This conductor joins an RF feed rod to the fixed end of a vacuum capacitor. The rod is 8 mm in diameter with an M4 thread in its end. The capacitor is 55 mm in diameter with a central M6 thread. Both end faces look down at the same height. Taking the rod's axis as datum, the capacitor's axis lies 24 mm to the side and 72 mm behind.

Capacitors vary: the M6 thread may stand up to 1 mm off in any direction, height included, and its ceramic must not be strained. A 16 mm post bears on the joint there.

It carries about 10 A in all, mostly at 40.68 MHz, at 0.55 kV peak, in air up to 60 °C. 400 a year.

At 40.68 MHz the current runs in a skin about 10 µm deep, so surface counts and thickness does not. I use a flat strip 20 mm wide and only 0.8 mm thick. Its resistance is about 3 mΩ, so 10 A leaves 0.3 W.

The thin section also protects the capacitor. Bending the strip by 1 mm over its 76 mm takes about 3 N; a 2 mm strip would take over 40 N.

The M6 hole is 9 mm, which gives 1.5 mm of play every way, and the post still covers it. The M4 hole at the rod is 4.5 mm, since that end stays put.

The strip is laser cut from ETP copper with full 10 mm radii at both ends, so it has no corners. Tumbling takes off the burr, and 20 µm of silver, two skin depths, carries the current.

The part in FreeCAD (millimetres):

```python
"""HF strap, drawn where it sits in its case: the rod's axis is at x 68, y 56, and both end faces are at z 210.

Behind is +y, up is +z, and the capacitor lies toward -x.
"""

import FreeCAD as App
import Part
from FreeCAD import Vector

Z = Vector(0, 0, 1)
CLEAR = {3: 3.4, 4: 4.5, 5: 5.5, 6: 6.6}
DECK_Z = 325
JACK_X = 68
FEED_Y = 56
CAP_X = 44
LOAD_Y = 128
CAP = (55, 115)
STRAP_W = 20
STRAP_T = 0.8
LUG_HOLE = 9
HF_STRAP_Z = DECK_Z - CAP[1] - STRAP_T

feed, load = Vector(JACK_X, FEED_Y, HF_STRAP_Z), Vector(CAP_X, LOAD_Y, HF_STRAP_Z)
end = (load - feed).normalize() * (STRAP_W / 2)
side = Z.cross(end)
outline = Part.Wire([
    Part.LineSegment(feed - side, load - side).toShape(),
    Part.Arc(load - side, load + end, load + side).toShape(),
    Part.LineSegment(load + side, feed + side).toShape(),
    Part.Arc(feed + side, feed - end, feed - side).toShape(),
])
strap = Part.Face(outline).extrude(Z * STRAP_T)
strap = strap.cut(Part.makeCylinder(CLEAR[4] / 2, STRAP_T, feed))
strap = strap.cut(Part.makeCylinder(LUG_HOLE / 2, STRAP_T, load))

result = strap
Part.show(result)
```
